Two litres from broken flasks must stay out of the shaker's drive and run to a drain. Please design the tray between them, 400 a year, for 65 °C and mild detergent.

Heights are from the bench; x runs right and y back from the cabinet's centre.
- Five bearing housings, 54 mm across, tops at 85: at (0, -33), (±150, -183) and (±150, 117). Each has an M4 thread 21.5 mm in front of its 19 mm shaft. A 48 mm crank web turns above, from 94 up.
- Walls to seal against, at height 105: x = ±220 (±218 from y = 248 back, where the rear wall's flanges line the sides), y = -263 and 284.
- Motor: 40 mm across at (-62, 258), top at 121.
- Base plate: top at 41, open within x = ±48, y = -252 to -167.
- Drain tube: from the front at x = 0, height 44, 16 mm outside, 10 mm bore, with a 13 mm spigot from y = -228 to its end at y = -219.
- Moving parts overhead: from 100 within 120 mm of the middle shaft, from 116 elsewhere ahead of y = 210.

One vacuum-formed ABS sheet gives floor, collars, sump and motor hood without a seam. The walls have 5° of draft to leave the mould.

The shafts have to pass through the floor, so each rises through a collar that stands on its housing. The collar tops are at 88 mm, 6 mm under the webs. The floor is at 61 mm beside the sump and climbs 1° away from it. Up to the collars the tray holds about 1,600 cm² × 2.2 cm = 3.5 litres. The 24 mm holes clear the shafts by 2.5 mm, and the 48 mm webs roof them.

The program draws one collar at (0, 0) and sets copies of it at the five shafts alone. Left in the tray, the pattern itself would be a sixth, blind collar that runs into the middle one. No shaft needs it, and its flat top would reach 60 mm behind the middle shaft, far past the web's 24 mm, so water that lands there could run to the shaft's hole and into the drive.

The sump dips 5 mm into the base plate's opening. Its floor, at 39 mm, is level with the bottom of the drain's bore, so no puddle stays.

ABS grows: 537 × 90e-6 × 45 = 2.2 mm over the tray's length. The rim therefore stops 5 mm short of the walls (3 mm at the rear wall's flanges), for elastic sealant, and the M4 screws have 6.5 mm holes. These lie in the collar tops, above the liquid. The hood's roof clears the motor by 12 mm, its front by 4 mm.

The model, in CadQuery:

```python
"""Drip tray."""

from math import radians, tan
import cadquery as cq

DEPTH = 576
HEIGHT = 630
HALF = 220  # from the centre to each side wall
FRONT, BACK = -DEPTH / 2, DEPTH / 2
SILL_Z = 105
SHEET = 2
REAR_Y = BACK - SHEET
PLATE_Z = 31
PLATE_T = 10
PLATE_TOP = PLATE_Z + PLATE_T
DRIVE_Y = -33
SPREAD = 150
CRANK_GRID = [(0, 0)] + [(x, y) for x in (-SPREAD, SPREAD) for y in (-SPREAD, SPREAD)]
CRANKS = [(x, y + DRIVE_Y) for x, y in CRANK_GRID]
HOUSING_D = 54
HOUSING_H = 44
BOLT_R = 21.5
MOTOR_AT = (-62, 258)
TUB_T, TUB_DRAFT, TUB_FLOOR, TUB_FALL, TUB_HALF, TUB_Y = 3, 5, 58, 1, 207, (-250, 226)  # the floor falls to the sump from all sides
JOINT = 5
RIM_X, RIM_Y = HALF - JOINT, (-258, REAR_Y - SHEET - JOINT)
COLLAR_Z, COLLAR_HOLE, COLLAR_SLIP = PLATE_TOP + HOUSING_H, 24, 6.5  # wide screw holes let the tray grow
SUMP_Y, SUMP_SIZE, SUMP_Z = -200, (76, 50), 36
HUMP_W, HUMP_H, HUMP_Y = (122, 74), 28, 232
DRAIN_BORE = 10
DRAIN_ENDS = (14, 69)
SPIGOT_D = 13
DRAIN_Z = SUMP_Z + TUB_T + DRAIN_BORE / 2


def block(x, y, z):
    """A box between the given limits."""
    return (
        cq.Workplane("XY")
        .box(x[1] - x[0], y[1] - y[0], z[1] - z[0])
        .translate((sum(x) / 2, sum(y) / 2, sum(z) / 2))
    )


def turned(*points):
    """A solid of revolution about z from its (radius, z) outline."""
    return cq.Workplane("XZ").polyline(points).close().revolve(360, (0, 0, 0), (0, 1, 0))


def drafted(width, length, r, height, draft):
    """A rounded rectangle drawn out to height, its sides leaning in by draft."""
    inset = abs(height) * tan(radians(draft))
    start = cq.Sketch().rect(width, length).vertices().fillet(r)
    end = cq.Sketch().rect(width - 2 * inset, length - 2 * inset).vertices().fillet(r - inset)
    return cq.Workplane("XY").placeSketch(start, end.moved(cq.Location((0, 0, height)))).loft()


def basin(t):
    """The drip tray's hollow, made smaller by t."""
    floor, reach = TUB_FLOOR + t, 2 * BACK
    walls = drafted(
        2 * (TUB_HALF - t), TUB_Y[1] - TUB_Y[0] - 2 * t, 25 - t, SUMP_Z - SILL_Z, TUB_DRAFT
    ).translate((0, sum(TUB_Y) / 2, SILL_Z + TUB_T))
    fall = turned(
        (0, floor),
        (10, floor),
        (reach, floor + reach * tan(radians(TUB_FALL))),
        (reach, HEIGHT),
        (0, HEIGHT),
    ).translate((0, SUMP_Y, 0))
    return (
        walls.intersect(fall)
        .edges()
        .filter(lambda e: e.geomType() not in ("LINE", "CIRCLE") and e.BoundingBox().zmax < COLLAR_Z)
        .fillet(7 - t)
    )


def tub_form(t):
    """All that lies under the drip tray's underside (t = 0) or its top face (t = TUB_T)."""
    rim, floor = SILL_Z + t, TUB_FLOOR + t
    form = block(
        (-HALF - 10, HALF + 10), (RIM_Y[0] - 10, RIM_Y[1] + 10), (SUMP_Z - 10, rim)
    ).cut(basin(t))
    lip = form.faces(">Z").val().innerWires()[0].Edges()
    form = form.newObject(lip).fillet(4 + t)

    sump = drafted(
        SUMP_SIZE[0] - 2 * t, SUMP_SIZE[1] - 2 * t, 14 - t, TUB_FLOOR - SUMP_Z + 3, -TUB_DRAFT
    ).translate((0, SUMP_Y, SUMP_Z + t))
    mouth = cq.selectors.BoxSelector(
        (-SUMP_SIZE[0] / 2 - 5, SUMP_Y - SUMP_SIZE[1] / 2 - 5, floor),
        (SUMP_SIZE[0] / 2 + 5, SUMP_Y + SUMP_SIZE[1] / 2 + 5, floor + 5),
    )
    form = form.cut(sump).edges(mouth).fillet(2 + t)
    form = (
        form.faces(cq.selectors.NearestToPointSelector((0, SUMP_Y, SUMP_Z + t)))
        .edges()
        .fillet(6 - t)
    )

    top, foot = COLLAR_Z + t, TUB_FLOOR - 2 + t
    collar = (
        turned(
            (0, foot),
            (HOUSING_D / 2 + 16 + 0.65 * t, foot),
            (HOUSING_D / 2 + 2 + 0.65 * t, top),
            (0, top),
        )
        .edges("%CIRCLE")
        .edges(">Z")
        .fillet(3 + t)
    )
    for x, y in CRANKS:
        form = form.union(collar.translate((x, y, 0)))

    # hood over the motor
    a, b = [w / 2 + 0.45 * t for w in HUMP_W]
    across = (
        cq.Workplane("XZ")
        .polyline([(-a - 1, rim - 1), (a + 1, rim - 1), (b, rim + HUMP_H), (-b, rim + HUMP_H)])
        .close()
        .extrude(-DEPTH)
    )
    hump = (
        cq.Workplane("YZ")
        .polyline(
            [
                (HUMP_Y - t, rim - 1),
                (RIM_Y[1] + 10, rim - 1),
                (RIM_Y[1] + 10, rim + HUMP_H),
                (HUMP_Y + 3 - t, rim + HUMP_H),
            ]
        )
        .close()
        .extrude(HUMP_W[0], both=True)
        .intersect(across)
        .edges()
        .filter(lambda e: e.Center().z > rim and e.Center().y < RIM_Y[1])
        .fillet(3 + t)
    )
    return form.union(hump.translate((MOTOR_AT[0], 0, 0)))


tray = tub_form(TUB_T).cut(tub_form(0)).intersect(block((-RIM_X, RIM_X), RIM_Y, (0, HEIGHT)))

collar_screws = [(x, y - BOLT_R) for x, y in CRANKS]
for points, d in ((CRANKS, COLLAR_HOLE), (collar_screws, COLLAR_SLIP)):
    tray = tray.cut(
        cq.Workplane("XY", origin=(0, 0, COLLAR_Z)).pushPoints(points).circle(d / 2).extrude(TUB_T)
    )

# seat of the drain tube, with the drill's point
seat = SPIGOT_D / 2 + 0.1
drain = (
    cq.Workplane("XY", origin=(0, FRONT, DRAIN_Z))
    .polyline([(0, 0), (seat, 0), (seat, DRAIN_ENDS[1]), (0, DRAIN_ENDS[1] + 0.6 * seat)])
    .close()
    .revolve(360, (0, 0, 0), (0, 1, 0))
)

result = tray.cut(drain)
```
